Each return spring of a pneumatic actuator is caged by a pin between two end pieces, and this is the one that stands in the housing's cap. The pocket there is 16.1 mm across with a flat floor and a 0.4 mm corner radius. The spring is 15.6 mm outside and 11.4 inside, and presses with up to 240 N. The pin arrives from the spring's side with a 5 mm shank that steps down to a 4 mm tail. The tail is flared to 5.6 mm behind this piece, must not touch the pocket's floor, and holds 113 N while the cartridge is loose. With four to an actuator, 40,000 are used a year, at -20 to 80 °C.

Acetal keeps the steel spring off the aluminium pocket, and at this number it is moulded. A 15.6 mm flange, 1.8 mm thick, takes the coil. The pocket's floor lies right under it, so 240 N gives only about 3 MPa under the coil. The flange's lower edge has a 0.5 mm chamfer to clear the corner radius.

A 10.8 mm hub rises 4.2 mm above the flange and centres the first coils with 0.3 mm a side. It is hollow from below, and its 2 mm floor is at the tip, 6 mm up. The pin's shoulder rests on that floor and its flare lies inside, 3.4 mm above the pocket. The 4.2 mm hole leaves the flare 10.8 mm² to pull on, or about 10 MPa at 113 N.

CAD program (CadQuery, mm):

```python
"""Short spring cup."""

from math import radians, tan
import cadquery as cq

CUP_D, CUP_HUB_D, CUP_WALL, CUP_DRAFT, CUP_CHAMFER, CUP_FILLET = 15.6, 10.8, 1.4, 0.6, 0.5, 0.45
SHORT_CUP_L = 6
CUP_FLOOR_T = 2
CUP_PLAY = 0.2
SHORT_FLANGE_T = 1.8
SHORT_RIM_CHAMFER = 0.3
PIN_TAIL_D = 4


def slope(angle):
    return tan(radians(angle))


def spring_cup(length, flange_t, hole_d):
    """z from the face that stands in the pocket."""
    def hub(z):
        return CUP_HUB_D / 2 - (z - flange_t) * slope(CUP_DRAFT)

    r, c, floor = CUP_D / 2, CUP_CHAMFER, length - CUP_FLOOR_T
    root, corner = (hub(flange_t), flange_t), (hub(floor) - CUP_WALL, floor)
    points = [(hub(0) - CUP_WALL, 0), (r - c, 0), (r, c), (r, flange_t), root, (hub(length - 3 * c), length - 3 * c),
              (hub(length) - c, length), (hole_d / 2, length), (hole_d / 2, floor), corner]
    section = (
        cq.Sketch()
        .polygon(points + points[:1])
        .vertices(cq.selectors.NearestToPointSelector((*root, 0)) + cq.selectors.NearestToPointSelector((*corner, 0)))
        .fillet(CUP_FILLET)
        .reset()
    )
    return cq.Workplane("XZ").placeSketch(section).revolve(360, (0, 0, 0), (0, 1, 0))


result = (
    spring_cup(SHORT_CUP_L, SHORT_FLANGE_T, PIN_TAIL_D + CUP_PLAY)
    .edges("%CIRCLE")
    .edges(cq.selectors.RadiusNthSelector(-1))
    .edges(">Z")
    .chamfer(SHORT_RIM_CHAMFER)
)
```
